- Top of a wheeled cabinet that carries a robot arm and a work tray. Datum: its centre, y to the rear.
- Frame below: 1,000 mm square, corners rounded 50. Each corner post has M8 threads 20/60 and 60/20 mm from its outer corner; each side has one M6 thread at mid-length, 20 mm in.
- Arm foot at (0, 255): four M10 bolts on a 185 circle, at 45° to the axes, going on into a threaded plate below. Two 8 mm dowels, fast in this part, at the circle's front and rear.
- Tray: four M4 screws at ±121, ±81 about (−10, −365), reaching 6.5 mm below the surface.
- Two M20 cable glands at (−135, 432) and (−70, 432).
- Load: 459 N m from the arm, shared with the plate below.
- No frame screw may stand proud. At most 70 kg. Indoors; 200 a year.

The top has to be flat, hold threads and dowels, and stay under 70 kg. Mild steel S235 plate, laser cut, does that, with the screw and dowel holes drilled in a jig and the two dowel holes then reamed.

Thickness is 8 mm. That weighs about 63 kg, while 10 mm would come to 78. The M8 countersinks go 5 mm deep and leave 3 mm under the heads, and the tray's M4 screws find their full 6.5 mm of thread. The plate below takes the arm's bending, so the top needs no more.

The outline follows the frame, with 50 mm corners. Eight M8 and four M6 countersunk holes hold it down. The arm's bolts get 11 mm clearance holes, because the two dowels do the locating: their holes are reamed to 7.97 mm, as a drill alone cuts too wide, so the pins are fast. The gland holes are 20.5 mm.

The part in CadQuery (millimetres):

```python
"""Table."""

import math
import cadquery as cq

CLEAR = {2: 2.4, 3: 3.4, 4: 4.5, 5: 5.5, 6: 6.6, 8: 9, 10: 11}
SUNK = 2.24  # ISO 10642 head, in diameters
HALF = 500
PROFILE = 40
POST_R = 50
POST_CORES = [(20, 60), (60, 20), (60, 60)]  # from the outer corner
RAIL_LINE = HALF - PROFILE / 2
TABLE_T = 8
ARM_Y = 255
GLANDS = [(-135, 432), (-70, 432)]  # arm cable, tool cables
GLAND_HOLE = 20.5  # for M20 glands
TRAY_AT = (-10, -365)
TRAY_POSTS = (242, 162)
PRESS = 0.03
BASE_CIRCLE = 185
BASE_DOWEL = 8


def polar(r, angle):
    return (r * math.cos(math.radians(angle)), r * math.sin(math.radians(angle)))


def circle_of(r, count, phase=0.5):
    return [polar(r, (k + phase) * 360 / count) for k in range(count)]


def corners_of(w, h, at=(0, 0)):
    return [(at[0] + x * w / 2, at[1] + y * h / 2) for x in (-1, 1) for y in (-1, 1)]


def quartered(points):
    """The points, and their like on the other three sides of the cabinet."""
    return [p for x, y in points for p in ((x, y), (-y, x), (-x, -y), (y, -x))]


TABLE_CORNER_SCREWS = quartered([(x - HALF, y - HALF) for x, y in POST_CORES[:2]])
TABLE_EDGE_SCREWS = quartered([(0, -RAIL_LINE)])
BASE_BOLTS = circle_of(BASE_CIRCLE / 2, 4)
BASE_DOWELS = circle_of(BASE_CIRCLE / 2, 2)

table = (
    cq.Workplane("XY")
    .box(2 * HALF, 2 * HALF, TABLE_T, centered=(True, True, False))
    .edges("|Z")
    .fillet(POST_R)
    .faces(">Z")
    .workplane(origin=(0, 0, TABLE_T))
    .pushPoints(TABLE_CORNER_SCREWS)
    .cskHole(CLEAR[8], SUNK * 8, 90)
    .pushPoints(TABLE_EDGE_SCREWS)
    .cskHole(CLEAR[6], SUNK * 6, 90)
    .pushPoints([(x, ARM_Y + y) for x, y in BASE_BOLTS])
    .hole(CLEAR[10])
    .pushPoints([(x, ARM_Y + y) for x, y in BASE_DOWELS])
    .hole(BASE_DOWEL - PRESS)
    .pushPoints(corners_of(*TRAY_POSTS, TRAY_AT))
    .hole(4)
    .pushPoints(GLANDS)
    .hole(GLAND_HOLE)
)

result = table
```
